- Two of these meet in the vertical middle plane and form the square, airtight tube of a vacuum oven's heated chamber.
- Datum: tube's axis and the front flange's rear face.
- Front flange: opening 258 mm square, corners R 12. Back plate: 262 mm square, corners R 14, 281 mm behind the flange.
- Inside: shelf racks bear on the side walls 127 mm from the axis, on studs 51 and 203 mm back, 8.5 mm below the axis. A thermometer clip sits under the roof's middle, 9 to 45 mm back.
- Outside: each wall carries a flat heater, 260 × 120 mm, centred 136 mm back, on M5 studs 37 mm either side of its middle. Stiffening ribs run front to back, 70 mm either side.
- Load: full vacuum, 0.101 MPa, at 200 °C; a limiter opens at 250 °C.
- Samples and alcohol touch the inside.
- 1,600 a year.

The walls must stay flat for heaters and racks while the atmosphere presses on them hot. I choose stainless steel 304: it welds well and needs no coating that samples or alcohol could attack.

Each half is a laser-cut sheet with two bends, 262 mm high and 131 mm deep. A whole tube from one sheet would close round the brake's punch.

The wall is 4 mm. Between ribs it sees 0.101 × 140² / (2 × 4²) = 62 MPa, against a yield of about 145 MPa at 200 °C. The seams lie midway between two ribs, where bending is half as much, 31 MPa. That also keeps them out of the corners.

The corners have an inner radius of 10 mm, which a cloth can follow.

The tube is 254 mm square inside, so 2 mm of its front edge stays bare within the flange's opening. This step takes a weld on the vacuum side.

CAD program (build123d, mm):

```python
"""Chamber half."""

from build123d import *

UP = (0, 0, 1)
BACK = (0, 1, 0)
RIGHT = (1, 0, 0)
BEND_R = 1.5
RECESS = 8  # from the cabinet's front edge, y = 0 for SHELL_Y, back to the flange's front face
CHAMBER = 254
CHAMBER_DEPTH = 292
CHAMBER_R = 10
WALL = 4
SHELL = CHAMBER / 2 + WALL
FLANGE_T = 11
SHELL_Y = (RECESS + FLANGE_T, RECESS + CHAMBER_DEPTH)  # it butts on the flange; the step takes the fillet weld on the vacuum side, and the shell's tolerance


def across(axis, offset):
    """The sketch plane square to an axis; its coordinates are the other two, in the order x, y, z."""
    return {"x": Plane.YZ.offset(offset), "y": Plane.XZ.offset(-offset), "z": Plane.XY.offset(offset)}[axis]


def outline(plane, points):
    """A polygon of (u, v) corners; a third number rounds that corner."""
    with BuildSketch(plane) as sketch:
        Polygon(*[p[:2] for p in points], align=None)
        for u, v, radius in (p for p in points if len(p) == 3):
            fillet(sketch.vertices().sort_by_distance((u, v, 0))[0], radius)
    return sketch.sketch


def bent(path, thickness, radius=BEND_R):
    """The section of a sheet with square bends: path is one face, and the metal lies to its left."""
    ways = [(Vector(b) - Vector(a)).normalized() for a, b in zip(path, path[1:])]
    lefts = [Vector(-w.Y, w.X) * thickness for w in ways]
    near, far = [path[0]], [tuple(Vector(path[0]) + lefts[0])[:2]]
    for k, corner in enumerate(path[1:-1]):
        radii = (radius + thickness, radius) if ways[k].cross(ways[k + 1]).Z > 0 else (radius, radius + thickness)
        near.append((*corner, radii[0]))
        far.append((*tuple(Vector(corner) + lefts[k] + lefts[k + 1])[:2], radii[1]))
    return near + [path[-1], tuple(Vector(path[-1]) + lefts[-1])[:2]] + far[::-1]


def prism(axis, points, start, end, mode=Mode.ADD):
    extrude(outline(across(axis, start), points), end - start, dir={"x": RIGHT, "y": BACK, "z": UP}[axis], mode=mode)


with BuildPart() as part:
    prism("y", bent([(0, -SHELL), (SHELL, -SHELL), (SHELL, SHELL), (0, SHELL)], WALL, CHAMBER_R), 0, SHELL_Y[1] - SHELL_Y[0])

result = part.part
```
